A camera ball hangs under the front of an observation quadcopter, and this part is the skin round its mounting. The datum is the seam, 0.8 mm ahead of the hull's front edge, where the body is an oval about 206 mm wide and 230 high.

- Continue the hull's lines forward and close them.
- Six M3 inserts, 9 mm ahead of the datum at 20, 90 and 160 degrees to each side of the top, stand 1.8 mm proud of a ring frame. The frame's face lies 3.5 mm below the outer line. Foam tape on it, 3 mm thick, reaches 5 mm ahead of the datum and seals the joint when squeezed to 2 mm.
- The ball is 90 mm across. Its centre is 80 mm ahead and about 40 mm above the oval's lowest point. A neck 56 mm across rises from it. Both sway by 5 mm.
- A seat for the turret's dampers is bonded inside. In a landing the 0.71 kg turret loads it with 56 N.
- Salt spray, rain and sun; 200 a year.

Turret and seat hang on this skin, so it must be a closed, curved shell and not just a cover. I thermoform it in ASA with a 1.5 mm wall. That rests on the insert heads, which leave 1.7 mm below the outer line. The shell has over twice the area of its opening, so the sheet must start at over 3 mm. The wall comes out uneven, and at the six holes it must not exceed 1.7 mm. In a cavity the rim would stay thickest, so I form the shell over a male mould: the sheet touches that at the tip first and thins toward the rim. The inner face, which meets the insert heads and the seat, then comes out true, and the unevenness shows outside. Double curvature stiffens it, and 56 N spread over a bonded seat and six screws is little.

The shell ends 140 mm ahead of the datum. Its underside steps up behind the ball to make room for it. There a round opening of 84 mm is routed, centred 72 mm ahead, which is 8 mm behind the turret's axis. The offset is deliberate: at the rear edge the skin faces the ball near its full width, while at the front it faces only the 56 mm neck. So both edges keep about 5 mm for the sway.

Six 3.4 mm holes are drilled square to the skin in a jig.

The part in CadQuery (millimetres):

```python
"""Nose, in the aircraft's axes: x forward, y to the left, z up from the feet. The datum, the seam, lies at x = 66."""

import math
import cadquery as cq

BALL_Z = 91
SIDES = (-1, 1)  # right, left
CLEAR = {2: 2.2, 2.5: 2.7, 3: 3.4, 4: 4.5}  # clearance holes
TAIL_TIP, NOSE_TIP = (-396, 170), (206, 184)
SPINE = [TAIL_TIP, (-384, 202), (-357, 232), (-328, 254), (-290, 268), (-237, 278), (-180, 283), (-90, 286), (0, 286), (70, 281), (115, 270), (157, 252), (185, 233), (200, 211), NOSE_TIP]
KEEL = [TAIL_TIP, (-387, 150), (-357, 136), (-299, 110), (-237, 82), (-183, 57), (-131, 40), (-80, 32), (-25, 33), (20, 39), (52, 46), (74, 54), (86, 67), (93, 86), (100, 103), (112, 116), (130, 121), (155, 124), (178, 128), (194, 138), (203, 158), NOSE_TIP]
FLANK = [(TAIL_TIP[0], 0), (-384, 27), (-357, 46), (-292, 76), (-237, 93), (-183, 104), (-130, 110), (-70, 112), (0, 110), (66, 103), (120, 90), (160, 72), (190, 45), (NOSE_TIP[0], 0)]
WATERLINE = [TAIL_TIP, (-357, 183), (-299, 187), (-237, 180), (-183, 170), (-80, 159), (0, 160), (66, 165), (130, 175), NOSE_TIP]  # where it is widest
SKIN = 1.5
NOSE_SEAM = 66
NOSE_SCREW_X = NOSE_SEAM + 9
RING_SCREW_ANGLES = (20, 90, 160)
TURRET_HOLE_X, TURRET_HOLE_D = 138, 84  # leaves the ball 5 to sway on its dampers
SEAT_TOP = 58
LINES = {}  # the fair lines worked out so far


def fair_line(points, turn):
    """Close points and directions along a spline. turn: 1 or -1 if it leaves the tail tip upward or downward, else 0."""
    curve = cq.Edge.makeSpline([cq.Vector(*p) for p in points], tangents=[cq.Vector(0, turn), cq.Vector(0, -turn)] if turn else None, scale=False)
    return [(curve.positionAt(k / 800), curve.tangentAt(k / 800)) for k in range(801)]


def inset_line(points, turn, inset):
    key = (tuple(points), turn, inset)
    if key not in LINES:
        LINES[key] = [(p.x + turn * inset * t.y, p.y - turn * inset * t.x) for p, t in fair_line(points, turn)]
    return LINES[key]


def along(points, x, turn=0, inset=0):
    """The value of a fair line at x."""
    line = inset_line(points, turn, inset)
    low, high = 0, len(line)
    while low < high:
        middle = (low + high) // 2
        if line[middle][0] < x:
            low = middle + 1
        else:
            high = middle
    k = min(max(low, 1), len(line) - 1)
    (x0, v0), (x1, v1) = line[k - 1], line[k]
    return v0 + (v1 - v0) * (x - x0) / (x1 - x0)


def skin_point(x, angle, inset=0):
    """A point of the fuselage's oval section, angle degrees from the spine toward the left."""
    top, low, half = along(SPINE, x, 1, inset), along(KEEL, x, -1, inset), along(FLANK, x, 1, inset)
    sin, cos, middle = math.sin(math.radians(angle)), math.cos(math.radians(angle)), (top + low) / 2
    return cq.Vector(x, half * sin, middle + (top - middle) * cos + (along(WATERLINE, x) - middle) * sin ** 2)


def on_skin(x, angle, depth=0):
    """A plane on the skin, or depth under it, with its normal pointing out."""
    normal = (skin_point(x + 1, angle) - skin_point(x - 1, angle)).cross(skin_point(x, angle + 1) - skin_point(x, angle - 1)).normalized()
    return cq.Plane(origin=skin_point(x, angle) - normal * depth, normal=normal)


def skin(aft, fore, inset=0):
    """The solid fuselage between two stations, inset under its skin."""
    aft, fore = max(aft, TAIL_TIP[0] + inset + 0.2), min(fore, NOSE_TIP[0] - inset - 0.1)
    xs = [aft, *(x for x, _ in inset_line(KEEL, -1, inset) if aft + 0.02 < x < fore - 0.02), fore]
    count = min(max(len(xs) // 6, 3), 32)
    stations = [xs[round(k * (len(xs) - 1) / count)] for k in range(count + 1)]
    sections = [cq.Edge.makeSpline([skin_point(x, 180 + 22.5 * k, inset) for k in range(16)], periodic=True, parameters=list(range(17))) for x in stations]
    return cq.Workplane(obj=cq.Solid.makeLoft([cq.Wire.assembleEdges([section]) for section in sections]))


NOSE_SCREWS = [(NOSE_SCREW_X, side * angle) for side in SIDES for angle in RING_SCREW_ANGLES]


def through_skin(body, screws, d, depth):
    """Holes square to the skin, down to that depth under it."""
    for screw in screws:
        body = body.cut(cq.Workplane(on_skin(*screw, -1)).circle(d / 2).extrude(-(depth + 1)))
    return body


nose = skin(NOSE_SEAM, NOSE_TIP[0]).cut(skin(NOSE_SEAM - 4, NOSE_TIP[0], SKIN))
nose = through_skin(nose, NOSE_SCREWS, CLEAR[3], 2 * SKIN)
nose = nose.cut(
    cq.Workplane("XY", origin=(TURRET_HOLE_X, 0, BALL_Z))
    .circle(TURRET_HOLE_D / 2)
    .extrude(SEAT_TOP)
)

result = nose
```
